When a robotic mower drives into something, its floating shell slides back over the chassis, and this part must stop it softly. It sits outdoors on a level deck, against a wall that leans back 10° and has a 1.8 mm radius at its foot. From the middle of that foot, the deck runs 15 mm forward, and two pegs stand 19 mm to either side and 7 mm ahead, 12 mm high, 6.1 mm thick at the base and 5.9 mm at the top. The shell's ram is 26 mm wide, starts 18 mm ahead and reaches from 3 mm above the deck upward. Its first 3 mm of travel must stay free for the bump sensors, and hard stops end it at 8 mm. In a slanting knock the shell also shifts sideways, by up to 5 mm either way. A knock brings 0.56 J. Yearly need: 30,000.

With 14 mm of thickness the ram travels 4 mm freely, then has 4 mm to the hard stops. Taking 0.56 J in 3.5 mm means a mean force of 160 N. The ram touches 26 × 11 mm, so the mean pressure is about 0.6 MPa, a moderate load for solid rubber. The final hardness needs a knock test.

EPDM stands sun and rain, and a block this simple is pressed in a two-part mould. It is 56 mm wide and 15 mm high. The back leans 10° like the wall, so the wall supports it over its height, and the lower rear edge is rounded 2.3 mm to clear the radius at the wall's foot.

Two 5.4 mm holes stretch over the pegs and hold it without screws or glue. The holes are 22 mm from the middle, because pegs at 19 mm are too close to the ram. In a slanting knock, with the shell 5 mm aside, the ram overlaps such a peg by 2 mm. Only 4 mm of rubber lies ahead of the peg, and the ram's last 4 mm of travel leaves none of it, so the peg takes a hard blow. The deck's designer is therefore asked to move each peg 3 mm outward, to 22 mm from the middle; the block fits only the moved pegs. They stand 6 mm outside the ram's edges in a straight knock and still 1 mm in a slanting one, so there is only rubber behind the ram in both. The block's width leaves 3 mm of rubber outside each peg.

CAD program (OpenSCAD, mm):

```openscad
/* Buffer. Its back lies on the leaning wall, and two pegs keep it there. The origin is the middle of the wall's foot; -y points ahead. */

$fn = 96;

HULL_FILLET = 1.8;
BUFFER_W = 56;
BUFFER_T = 14;
BUFFER_H = 15;
BUFFER_PEG_X = 22;  // clears the ram by 1 with the shell 5 aside
BUFFER_PEG_D = 6;

LEAN_ANGLE = 10;
EDGE = 1;  // chamfer along the top
eps = 0.01;

lean = (BUFFER_H - EDGE) * tan(LEAN_ANGLE);
foot_r = HULL_FILLET + 0.5;

// A straight hole from z = 0 up through h, with a lead-in at z = 0.
module bore(d, h, lead) {
    translate([0, 0, -eps])
        cylinder(d = d, h = h + 2 * eps);
    translate([0, 0, -eps])
        cylinder(r1 = d / 2 + lead + eps, r2 = d / 2, h = lead + eps);
}

// The side view: y and z, with the foot of the leaning back rounded.
module profile() {
    foot_y = -foot_r / tan((90 + LEAN_ANGLE) / 2);
    polygon([
        for (a = [-90 : 5 : -LEAN_ANGLE])
            [foot_y + foot_r * cos(a), foot_r + foot_r * sin(a)],
        [lean, BUFFER_H - EDGE],
        [lean - EDGE, BUFFER_H],
        [EDGE - BUFFER_T, BUFFER_H],
        [-BUFFER_T, BUFFER_H - EDGE],
        [-BUFFER_T, 0]
    ]);
}

module buffer() {
    difference() {
        rotate([90, 0, 90])
            linear_extrude(height = BUFFER_W, center = true)
                profile();
        for (x = [-BUFFER_PEG_X, BUFFER_PEG_X])
            translate([x, -BUFFER_T / 2, 0])
                bore(BUFFER_PEG_D - 0.6, BUFFER_H, 0.5);
    }
}

buffer();
```
